Oxygen-rich gas must stay away from a generator's electrics, which fill a bay at the cabinet's front.

- The wall's front face lies 114 mm behind the cabinet's front; pipes begin at 130 mm.
- Positions are from the cabinet's middle and the floor. Deck: 150 high; roof: 1,498.5.
- Front posts have lips with inner faces at ±301, 100 to 122 mm behind the front, 225 to 1,430 high.
- An 8 kg wired plate: M5 standoffs at (±195, 265) and (±195, 875). A duct: M4 at (-183, 1,030) and (-183, 1,130).
- Cable glands: M16 (-274, 823); M12 (-215, 1,380), (-276, 1,460), (276, 1,419), (276, 1,385), (45, 204).
- M14 tube unions: 1,466.5 high at -108, 0, 108, 216; also (32, 1,250).
- Side-door cams, 295 to 301 from the middle, turn down 90° about axes 882.5 high, 155 mm behind the front; reach 49 mm.
- Lowered with the cabinet; 150 a year.

A single sheet without seams is the simplest barrier, so the wall is one piece of 2 mm DC01, 602 mm wide, laser-cut with all its holes and folded twice.

The two side flanges point forward and lie flat on the posts' lips, from 103 to 116 mm behind the cabinet's front. They join the wall to the frame and stiffen its long edges. It ends 2 mm above the deck and 2 mm below the roof, so it does not touch down before the cabinet does.

Each cable and tube has a round hole for its own gland or union: 16.5, 12.5 and 14.5 mm. No wiring slot stays open. Four 7.1 mm holes take the plate's standoffs, each loaded with 8 x 9.81 / 4 = 20 N, and two of 5.4 mm take the duct's clinch nuts.

The cams sweep through the wall's edges, so each edge has a notch 12 mm deep and 80 mm high. These notches stay open, as do the slits along deck and roof and the corners above and below the lips: the wall keeps gas back but is not gas-tight.

The part in build123d (millimetres):

```python
"""Partition, drawn lying on its back: x from the cabinet's middle, y up from the floor, z forward from the wall's front face."""

import math
from build123d import *

WIDTH = 650
HEIGHT = 1500
SHEET = 1.5
SIDE_HALF = 600
SILL_Z = 225
RAIL_Z0 = 915
HEADER_Z = 1430
REBATE = 24
SPINDLE_UP = 55
PARTITION_Y, PARTITION_T = -586, 2  # its front face
CAM_NOTCH, CAM_NOTCH_DROP, STANDOFF_HOLE, CLINCH_HOLE = (24, 80), 20, {3: 4.2, 5: 7.1}, 5.4
TALL_MID = (HEADER_Z + SILL_Z) / 2
DOOR_MID = (RAIL_Z0 + SILL_Z) / 2
ROOF_Z = HEIGHT - SHEET
GAUGE_PITCH = 108
GAUGE_X = [(k - 1.5) * GAUGE_PITCH for k in range(4)]
DECK_Z = 150
BACKPLATE_HOLES = (390, 610)
UPRIGHT_X = 183
RISER_Z = 1080
RISER_HOLES = 100
HANGER_DROP = 29
HOSE_D = 6
UNION_M = (14, 1)
UNION_BESIDE = GAUGE_PITCH / 2
UNION_Z = ROOF_Z - HANGER_DROP - HOSE_D / 2
GLANDS = {"pilots": (-274, 823), "flowmeter": (-215, 1380), "fan": (-276, 1460), "transmitter": (276, 1419), "switch": (276, 1385), "drain": (45, 204)}  # in the partition
UNIONS = {name: (x + UNION_BESIDE, UNION_Z) for name, x in zip(("air", "tower A", "tower B", "nitrogen"), GAUGE_X)} | {"sample": (32, 1250)}
CUT = Mode.SUBTRACT
Z = Vector(0, 0, 1)
CENTRE = [(0, 0)]
ALONG_Y = Plane(origin=(0, 0, 0), x_dir=(1, 0, 0), z_dir=(0, 1, 0))


def corners(w, h, about=(0, 0)):
    return [(about[0] + i * w / 2, about[1] + j * h / 2) for i in (-1, 1) for j in (-1, 1)]


def rounded(points, radii):
    """Lines through the points, with an arc at each inner point."""
    points = [Vector(*p) for p in points]
    edges, last = [], points[0]
    for before, corner, after, r in zip(points, points[1:], points[2:], radii):
        a, b = (before - corner).normalized(), (after - corner).normalized()
        half = math.radians(a.get_angle(b)) / 2
        start, end = corner + a * (r / math.tan(half)), corner + b * (r / math.tan(half))
        crest = corner + (a + b).normalized() * (r / math.sin(half) - r)
        edges += [Edge.make_line(last, start), Edge.make_three_point_arc(start, crest, end)]
        last = end
    return [*edges, Edge.make_line(last, points[-1])]


def folded(points, t=SHEET, radii=None, plane=Plane.XY):
    """Section of a folded sheet, from its middle line and its inside radii."""
    points = [Vector(*p) for p in points]
    radii = radii or [t] * (len(points) - 2)
    normals = [Z.cross(b - a).normalized() for a, b in zip(points, points[1:])]
    mitres = [normals[0], *((a + b) / (1 + a.dot(b)) for a, b in zip(normals, normals[1:])), normals[-1]]
    turns = [a.cross(b).Z for a, b in zip(normals, normals[1:])]
    edges, faces = [], []
    for side in (1, -1):
        faces.append([p + m * (side * t / 2) for p, m in zip(points, mitres)])
        edges += rounded(faces[-1], [r if turn * side > 0 else r + t for r, turn in zip(radii, turns)])
    edges += [Edge.make_line(faces[0][k], faces[1][k]) for k in (0, -1)]
    return plane * Face(Wire(edges))


def fold(points, start, end, plane=Plane.XY, t=SHEET, radii=None):
    """Folded sheet between two heights over the plane."""
    extrude(folded(points, t, radii, plane.offset(start)), end - start, dir=plane.z_dir)


def rod(d, start, end, plane=Plane.XY, at=CENTRE, mode=Mode.ADD):
    with BuildSketch(plane.offset(start)) as sketch:
        with Locations(*at):
            Circle(d / 2)
    extrude(sketch.sketch, end - start, dir=plane.z_dir, mode=mode)


def hole(d, start, end, plane=Plane.XY, at=CENTRE):
    rod(d, start, end, plane, at, CUT)


def slab(w, h, start, end, plane=Plane.XY, at=CENTRE, r=0, mode=Mode.ADD):
    with BuildSketch(plane.offset(start)) as sketch:
        with Locations(*at):
            RectangleRounded(w, h, r) if r else Rectangle(w, h)
    extrude(sketch.sketch, end - start, dir=plane.z_dir, mode=mode)


RISER_SCREWS = [(-UPRIGHT_X, RISER_Z + s * RISER_HOLES / 2) for s in (-1, 1)]

half, t = WIDTH / 2 - REBATE, PARTITION_T
with BuildPart() as part:
    edge, flange = half - t / 2, SIDE_HALF + PARTITION_Y - 3
    fold([(-edge, -flange), (-edge, t / 2), (edge, t / 2), (edge, -flange)], DECK_Z + 2, ROOF_Z - 2, ALONG_Y, t)
    slab(*CAM_NOTCH, -t, flange, at=[(s * half, TALL_MID + SPINDLE_UP - CAM_NOTCH_DROP) for s in (-1, 1)], r=3, mode=CUT)  # room for the cams
    hole(STANDOFF_HOLE[5], -t, 0, at=corners(*BACKPLATE_HOLES, (0, DOOR_MID)))
    hole(CLINCH_HOLE, -t, 0, at=RISER_SCREWS)
    hole(16.5, -t, 0, at=[GLANDS["pilots"]])
    hole(12.5, -t, 0, at=[p for name, p in GLANDS.items() if name != "pilots"])
    hole(UNION_M[0] + 0.5, -t, 0, at=list(UNIONS.values()))

result = part.part
```
